The carriage of a syringe pump runs in front of a fixed wall, and its drive arm comes through a slot in that wall. We need the piece that joins them in the 6 mm gap between carriage and wall, 400 a year. From the axis of the M4 screw that comes through the carriage, the carriage has dowel seats for Ø3 pins at x ±18, and its contact face is 10 mm high. The arm has M3 threads at x ±5, 4.5 mm up, and a Ø3 dowel 7.5 mm up. It lifts with 237 N, 26 mm behind the carriage's back. Two Ø12 × 7 mm bump stops, on M3 screws, sit on the rear at x ±39, 25.5 mm down, and take 185 N each if the drive stalls on them. They pass beside the wall, which is 65 mm wide and centred on x = 0, and land on a surface that nothing else may touch.

A flat plate does this job, so I laser-cut it from 5 mm 6061-T6, which leaves 1 mm to the wall. Laser edges don't locate anything; all holes are drilled, reamed and tapped afterwards in one set-up.

The lift tries to peel the plate off the carriage: 237 × 26 / 5 = 1.2 kN on the central M4. Its thread therefore runs through all 5 mm, of which the screw fills 4.2 mm, and the screw must be tightened to about 2.5 kN. The pressed dowels at ±18 carry the lift itself.

The arm's M3 screws are countersunk from the front, so the carriage seats flat over them.

Two ears, 11 mm wide, reach down to the bump stops. They end 5.5 mm below the stops' axes, so the Ø12 stops land first. A stall bends an ear with 185 × 6 N mm, about 24 MPa.

CAD program (CadQuery, mm):

```python
"""Drive plate. Its origin lies on the carriage's back, on the axis of the central screw."""

import cadquery as cq

PITCH = 18
LEAD_IN = 0.3
SIDES = (-1, 1)
CLEARANCE = {2: 2.4, 2.5: 2.9, 3: 3.4, 4: 4.5}
SINK = 0.1  # a countersunk head lies this far below its face
PRESS_HOLE = 2.98
SLIP_HOLE = 3.02
CARRIAGE_Z = 84
BAR_H = 11
LOCK_Z = CARRIAGE_Z + BAR_H / 2
DRIVE_T, DRIVE_W, DRIVE_TOP_Z, EAR_X, EAR_Z, EAR_W = 5, 66, 108, 39, 64, 11
DRIVE_WAIST_Z, DRIVE_HIP_Z, DRIVE_ARCH_Z = 86, 79, 77
ARM_Z = 89
TONGUE_SCREWS, TONGUE_DOWEL_Z = [(s * 5, 5) for s in SIDES], 8


def symmetric(right):
    """A closed outline from its right half, corners (x, y) listed from the bottom up."""
    return right + [(-x, y) for x, y in reversed(right)]


DRIVE_OUTLINE = symmetric([(EAR_X - EAR_W / 2, DRIVE_ARCH_Z), (EAR_X - EAR_W / 2, EAR_Z - EAR_W / 2), (EAR_X + EAR_W / 2, EAR_Z - EAR_W / 2),
                           (EAR_X + EAR_W / 2, DRIVE_HIP_Z), (DRIVE_W / 2, DRIVE_WAIST_Z), (DRIVE_W / 2, DRIVE_TOP_Z)])


def countersink_d(d):
    return 2.24 * d + 2 * SINK  # ISO 10642


plate = (
    cq.Workplane("XZ", origin=(0, 0, -LOCK_Z))
    .polyline(DRIVE_OUTLINE).close()
    .extrude(-DRIVE_T)
    .edges("|Y and (not >Z)").fillet(5)
    .edges("|Y and >Z").fillet(3)
)

result = (
    plate
    .pushPoints([(0, LOCK_Z)])
    .hole(4)  # M4
    .pushPoints([(s * PITCH, LOCK_Z) for s in SIDES])
    .cskHole(PRESS_HOLE, PRESS_HOLE + 2 * LEAD_IN, 90)
    .pushPoints([(x, ARM_Z + z) for x, z in TONGUE_SCREWS])
    .cskHole(CLEARANCE[3], countersink_d(3), 90)
    .pushPoints([(0, ARM_Z + TONGUE_DOWEL_Z)])
    .cskHole(SLIP_HOLE, SLIP_HOLE + 2 * LEAD_IN, 90)
    .pushPoints([(s * EAR_X, EAR_Z) for s in SIDES])
    .hole(CLEARANCE[3])
)
```
